- Two links, one 36 mm above the other, let a mower's cutting deck rise and fall while it stays level. The upper one also rests on the height cam.
- Datum: the front pivot axis, horizontal and across the mower. The rear pivots lie 100 mm behind it.
- Pivots: at 60 mm each side of the centreline, in forks 13 mm wide inside. Fixed 6 mm steel pins pass through them. The upper link's pins stand 100.18 mm apart and the lower link's 99.82 mm: this takes up the play under the deck's weight, so the blades lie level.
- Tub: up to 44 mm each side of the centreline, its wall stands 16 mm behind the datum, just ahead of the upper link's bar.
- Cam: vertical axis on the centreline, 58 mm behind the datum. Its ramp is the top of a wall between radii 23.5 and 27.5 mm, 3.5 mm below the datum at mid setting. Inside it stands a drum of 15.6 mm radius. Load and swing push the contact outward on the ramp.
- Swing: 11.5° each way.
- Load at the rear pivots: 12 N. When the deck falls back after a root, about 240 N at the cam (estimate).
- Wet clippings. 40,000 a year.

One moulding serves both places, so there is one tool; on the lower link the cam finger simply stays idle. Glass-filled nylon is stiff enough and runs on steel pins without grease. The eyes are 12 mm wide and bored 6.2 mm, so the link turns on its pins.

Seen from above, the link is an H: two arms joined by a cross bar, which keeps both sides of the deck at one height. Pockets from both faces leave an H section with a 2.6 mm web, so arms and bar have no thick walls that would sink.

A 7 mm ball on the bar touches the cam at any angle of swing. It stands 34.5 mm from the pivot, over the ramp's inner edge, which leaves the ramp's width for its outward drift.

The bar is 15 mm deep. With 240 N in its middle over a 108 mm span, it sees about 34 MPa in bending. The ball stands 10.8 mm behind the bar's axis, so each half of the bar also takes 1.3 N·m of twist, some 20 MPa of shear in so open a section. Moist nylon with 30% glass breaks at about 110 MPa, so the bar holds. The finger's 5 mm rod alone would reach 127 MPa at its root, so a gusset deepens it to 11.5 mm there.

CAD program (FreeCAD, mm):

```python
"""Deck link. An H-shaped frame of H section, its front pivots on the x axis, with a ball finger on its cross bar."""

import math
import FreeCAD as App
import Part
from FreeCAD import Vector

FINGER_ARM, FINGER_D = 34.5, 7  # the ball on the upper link that rests on the height cam, at the inner edge of its ramp: load and swing move it outward
LINK_BAR_Z = 9  # top of the cross bar that carries it, over the link's pivots
LINK_X = 60
LINK_L = 100
LINK_W = 12
PIN_D = 6
PIN_EYE = PIN_D + 0.2


def both(half):
    """An outline from its left half, counter-clockwise."""
    return half + [(-p[0], *p[1:]) for p in half[::-1] if p[0]]


def rectangle(x0, x1, y0, y1, r=0):
    return [(x0, y0, r), (x1, y0, r), (x1, y1, r), (x0, y1, r)]


def outline(corners, z=0.0, inset=0.0):
    """A wire through counter-clockwise corners (x, y, radius), moved inward by inset."""
    runs = []
    for a, b, c in zip(corners[-1:] + corners[:-1], corners, corners[1:] + corners[:1]):
        u = Vector(b[0] - a[0], b[1] - a[1], 0).normalize()
        v = Vector(c[0] - b[0], c[1] - b[1], 0).normalize()
        turn = math.atan2(u.cross(v).z, u.dot(v))
        tip = Vector(b[0], b[1], z) + Vector(-u.y - v.y, u.x + v.x, 0) * (inset / (1 + u.dot(v)))
        if b[2]:
            r = max(b[2] - math.copysign(1, turn) * inset, 0.3)
            leg = r * math.tan(abs(turn) / 2)
            middle = tip + (v - u).normalize() * (r / math.cos(turn / 2) - r)
            runs.append([tip - u * leg, middle, tip + v * leg])
        else:
            runs.append([tip])
    edges = []
    for run, after in zip(runs, runs[1:] + runs[:1]):
        if len(run) > 1:
            edges.append(Part.Arc(*run).toShape())
        edges.append(Part.LineSegment(run[-1], after[0]).toShape())
    return Part.Wire(edges)


def prism(corners, z0, z1, inset=0.0, draft=1.0, true_at=None):
    """The outline drawn from z0 to z1, narrowing by its draft; it is true to size at z0 or true_at."""
    lean = math.tan(math.radians(draft)) * math.copysign(1, z1 - z0)
    start = z0 if true_at is None else true_at
    return Part.makeLoft([outline(corners, z, inset + (z - start) * lean) for z in (z0, z1)], True, True)


def hole(y, x0, x1, d):
    """A round boss or hole along x, from x0 to x1."""
    return Part.makeCylinder(d / 2, x1 - x0, Vector(x0, y, 0), Vector(1, 0, 0))


def mirrored(solids):
    return [*solids, *(s.mirror(Vector(0, 0, 0), Vector(1, 0, 0)) for s in solids)]


def link_pin_holes():
    return [hole(y, LINK_X - LINK_W / 2 - 1, 150, PIN_EYE) for y in (0, LINK_L)]


x0, x1, bar = LINK_X - LINK_W / 2, LINK_X + LINK_W / 2, (19.5, 28)
frame = both([(x0, bar[0], 1), (x0, 0, 0), (x1, 0, 0), (x1, LINK_L, 0), (x0, LINK_L, 0), (x0, bar[1], 2)])
link = prism(frame, 0, 6, 0.1).fuse(prism(frame, 0, -6, 0.1))
link = link.fuse(prism(rectangle(-x0 - 2, x0 + 2, *bar, 1), 0, LINK_BAR_Z, 0.1))
for eye in mirrored([hole(y, x0, x1, 13) for y in (0, LINK_L)]):
    link = link.fuse(eye)

finger = Part.makeCylinder(5 / 2, FINGER_ARM - bar[1] + 1, Vector(0, bar[1] - 1, 0), Vector(0, 1, 0))
link = link.fuse(finger)

rib = prism(rectangle(-3.8 / 2, 3.8 / 2, bar[1] - 2, FINGER_ARM), 0, LINK_BAR_Z, draft=0.6, true_at=LINK_BAR_Z)
side = [(20, 0), (FINGER_ARM, 0), (FINGER_ARM, 2.6), (bar[1], LINK_BAR_Z), (20, LINK_BAR_Z)]
profile = Part.makePolygon([Vector(-5, y, z) for y, z in side + side[:1]])
gusset = rib.common(Part.Face(profile).extrude(Vector(10, 0, 0)))
link = link.fuse(gusset)

ball = Part.makeSphere(FINGER_D / 2, Vector(0, FINGER_ARM, 0), Vector(0, -1, 0))
link = link.fuse(ball).removeSplitter()

pockets = [rectangle(x0 + 2.6, x1 - 2.6, a, b, 1) for a, b in ((8, 36), (38, 64), (66, LINK_L - 8))]
pockets.append(rectangle(1, x0 - 1, bar[0] + 2.5, bar[1] - 2.5, 1))
link = link.cut(mirrored([prism(p, LINK_BAR_Z * s, 1.3 * s) for p in pockets for s in (1, -1)] + link_pin_holes()))

result = link.removeSplitter()
Part.show(result)
```
